In a toy's flywheel drive this small gear passes torque from the axle to a larger wheel beside it, and must let that wheel slip at roughly 16 to 20 N mm. It sits fast on a knurled 1.5 mm steel shaft. From its outer end at z 0, it meshes up to z 2.6 with a 40-tooth gear of module 0.4, profile shift -0.3, at 9.7 mm centres, for a ratio of 40 to 9. At z 3.8 it meets the larger wheel, which a 3.8 N spring presses against it. That wheel's face has six notches with 45 degree flanks, 1.35 wide and 0.35 deep, between radii of 1.9 and 3.3. The drive is greased and turns at about 3,000 rpm. Yearly need: 300,000.

Nine teeth at module 0.4 leave little metal round a 1.5 mm shaft. A profile shift of +0.3 matches the other gear's and puts the root at a radius of 1.4, so 0.66 remains outside the 1.47 bore.

- The teeth are 3 wide. That covers the mating gear and keeps the flange 0.4 clear of it.
- The flange is 7 across and 0.8 thick, and gives the six dogs a base beyond the teeth.
- The dogs are 0.3 high and 1.3 wide with 45 degree flanks, between radii of 2 and 3.2, so they seat in the notches with a little play. With friction of 0.25 they ride out at 3.8 × (1.25 / 0.75) × 2.6 = 16 N mm.
- At 20 N mm the tooth force is 20 / 1.8 = 11 N, or 11 / (2.6 × 0.4 × 0.35) = 30 MPa at the root, which acetal bears.

Teeth, flange and dogs come out of one moulding.

CAD program (CadQuery, mm):

```python
"""Cluster pinion."""

import math
import cadquery as cq

KNURL_GRIP = 0.03  # bores are this much under the wire; the knurls' crests stand 0.18 over it and are drawn plain
MODULE, SHIFT, BACKLASH = 0.4, 0.3, 0.12
CLUSTER_TEETH = 9
SHAFT_D = 1.5
CLUSTER_PINION_W = 3
FLANGE_D, FLANGE_W = 7, 0.8
DOGS, DOG_R0, DOG_R1, DOG_W, DOG_H, DOG_FLANK = 6, 2, 3.2, 1.3, 0.3, 45


def gear_sketch(teeth, shift):
    """Involute teeth of 20 degrees, the first on the x axis."""
    pitch, pressure = MODULE * teeth / 2, math.radians(20)
    base, root, tip = pitch * math.cos(pressure), pitch - MODULE * (1.3 - shift), pitch + MODULE * (0.95 + shift)
    half = (MODULE * (math.pi / 2 + 2 * shift * math.tan(pressure)) - BACKLASH / 2) / (2 * pitch) + math.tan(pressure) - pressure
    rolls = [math.acos(base / tip) * k / 4 for k in range(5)]
    side = [(base / math.cos(roll), half - math.tan(roll) + roll) for roll in rolls]

    def at(radius, angle):
        return (radius * math.cos(angle), radius * math.sin(angle))

    sketch = cq.Workplane("XY").moveTo(*at(root, -half))
    for k in range(teeth):
        mid = 2 * math.pi * k / teeth
        sketch = (
            sketch.lineTo(*at(base, mid - half))
            .spline([at(r, mid - a) for r, a in side[1:]], includeCurrent=True)
            .threePointArc(at(tip, mid), at(tip, mid + side[-1][1]))
            .spline([at(r, mid + a) for r, a in reversed(side[:-1])], includeCurrent=True)
            .lineTo(*at(root, mid + half))
            .threePointArc(at(root, mid + math.pi / teeth), at(root, mid + 2 * math.pi / teeth - half))
        )
    return sketch.close()


def dogs(body, face):
    """The clutch's ring of dogs on this face."""
    half = DOG_W / 2
    flank = DOG_H / math.tan(math.radians(DOG_FLANK))
    dog = (
        cq.Workplane("YZ")
        .workplane(offset=DOG_R0)
        .polyline([(half, face), (half - flank, face + DOG_H), (flank - half, face + DOG_H), (-half, face)])
        .close()
        .extrude(DOG_R1 - DOG_R0)
    )
    for k in range(DOGS):
        body = body.union(dog.rotate((0, 0, 0), (0, 0, 1), 360 * k / DOGS))
    return body


face = CLUSTER_PINION_W + FLANGE_W
part = (
    gear_sketch(CLUSTER_TEETH, SHIFT)
    .extrude(CLUSTER_PINION_W)
    .union(cq.Workplane("XY").workplane(offset=CLUSTER_PINION_W).circle(FLANGE_D / 2).extrude(FLANGE_W))
)
part = dogs(part, face)
result = part.cut(cq.Workplane("XY").circle((SHAFT_D - KNURL_GRIP) / 2).extrude(face))
```
